- Small gear on the gearmotor that swings a drone's landing legs. Positions are from the motor's front face, in mm.
- Motor shaft: 2.0 across with a flat 0.4 deep, from 0.5 to 4.5.
- Mating gear: 29 teeth, module 0.4, 20°, profile shift -0.25, faces from 1.0 to 3.0, 8.2 from the motor's axis. The ratio is 29 to 12.
- An outboard plain bearing of 3.52 bore is available from 3.5 to 5.1.
- A clutch on the large gear slips at 0.15 N·m at most, which is 0.062 N·m here. Slow strokes, either way.
- Greased, but open to dust; -10 to 40 °C.
- 150,000 a year.

The ratio fixes 12 teeth, and the mating gear asks for a shift of +0.25, which also relieves the undercut that so few teeth would have. At the clutch's limit the teeth carry 0.062 N·m / 2.4 mm = 26 N.

The motor's 2 mm shaft would bear that force alone: 26 N at 2 mm from the motor's face is 52 N·mm, or about 70 MPa. The small bearing behind it in the gearmotor would not, since bearings of that size are commonly meant for a few newtons. So the pinion runs on as a 3.4 mm sleeve into the outboard bearing, with 0.12 mm of play. That helps only in part. The shaft bends by some 0.002 mm, so the sleeve lands only once the gearmotor's bearing has given about 0.06 mm, and even then about half of the force, 13 N, stays on that bearing. The gearmotor must therefore be one whose output bearing is rated for 26 N at 2 mm from its face, in slow strokes. The teeth are 2.6 mm wide and overlap the mating gear on both sides, which allows for end play.

The bore has the shaft's flat and 0.06 mm of play for adhesive, with a chamfer at its mouth. About 1 mm of steel remains under the tooth roots. Teeth, sleeve and D-shaped bore come out of one mould in stainless steel 420, hardened to 48 HRC.

The part in OpenSCAD (millimetres):

```openscad
// Leg pinion. Its end toward the motor is z = 0, which lies 0.5 mm from the motor's front face.

$fn = 96;
eps = 0.01;

LEAD_IN = 0.3;  // chamfer of bores and shaft ends
MODULE = 0.4;
PINION_TEETH = 12;
GEAR_SHIFT = 0.25;
// its teeth, and its sleeve that runs in an outboard bearing; both spans count from the aircraft's middle, with the motor's front face at 6.6
PINION_Y = [7.1, 9.7];
JOURNAL_D = 3.4;
JOURNAL_Y = [10.1, 11.7];
BORE_D = 2.06;

pitch = MODULE * PINION_TEETH / 2;
base = pitch * cos(20);
root = pitch - (1.25 - GEAR_SHIFT) * MODULE;
tip = pitch + (1 + GEAR_SHIFT) * MODULE;
middle = (base + tip) / 2;

function degrees(radians) = radians * 180 / PI;

function involute(r) = let (a = acos(min(base / r, 1))) degrees(tan(a)) - a;

// Half the angle that a tooth spans at radius r.
function half(r) =
    degrees((PI / 2 + 2 * GEAR_SHIFT * tan(20)) / PINION_TEETH - 0.03 / pitch)
    + involute(pitch) - involute(r);

// The point at radius r on one flank (way = -1 or 1) of tooth k.
function at(r, way, k) =
    let (a = 360 * k / PINION_TEETH + way * half(r)) r * [cos(a), sin(a)];

// Points of the arc from a through m to b.
function arc(a, m, b, steps = 8) =
    let (
        u = m - a,
        v = b - a,
        c = a + [v.y * (u * u) - u.y * (v * v), u.x * (v * v) - v.x * (u * u)] / (2 * cross(u, v)),
        p = a - c,
        q = b - c,
        sweep = atan2(cross(p, q), p * q)
    )
    [for (i = [0:steps])
        let (t = sweep * i / steps)
        c + [p.x * cos(t) - p.y * sin(t), p.x * sin(t) + p.y * cos(t)]];

// Involute teeth, 20 degrees, with a tooth on +x.
module gear_outline() {
    polygon([for (k = [0:PINION_TEETH - 1]) each concat(
        [at(root, -1, k)],
        arc(at(base, -1, k), at(middle, -1, k), at(tip, -1, k)),
        arc(at(tip, 1, k), at(middle, 1, k), at(base, 1, k)),
        [at(root, 1, k)]
    )]);
}

module d_flat(d, start, end) {
    difference() {
        translate([0, 0, start]) cylinder(d = d, h = end - start);
        translate([d / 2 - 0.4, -3, start - 1]) cube([3, 6, end - start + 2]);
    }
}

// The chamfer at the mouth of a bore.
module lead_in(d, size = LEAD_IN) {
    translate([0, 0, -eps])
        cylinder(r1 = d / 2 + size + eps, r2 = d / 2 - size / 2, h = 1.5 * size + eps);
}

difference() {
    union() {
        linear_extrude(PINION_Y[1] - PINION_Y[0]) gear_outline();
        cylinder(d = JOURNAL_D, h = JOURNAL_Y[1] - PINION_Y[0]);
    }
    d_flat(BORE_D, -1, 6);
    lead_in(BORE_D);
}
```
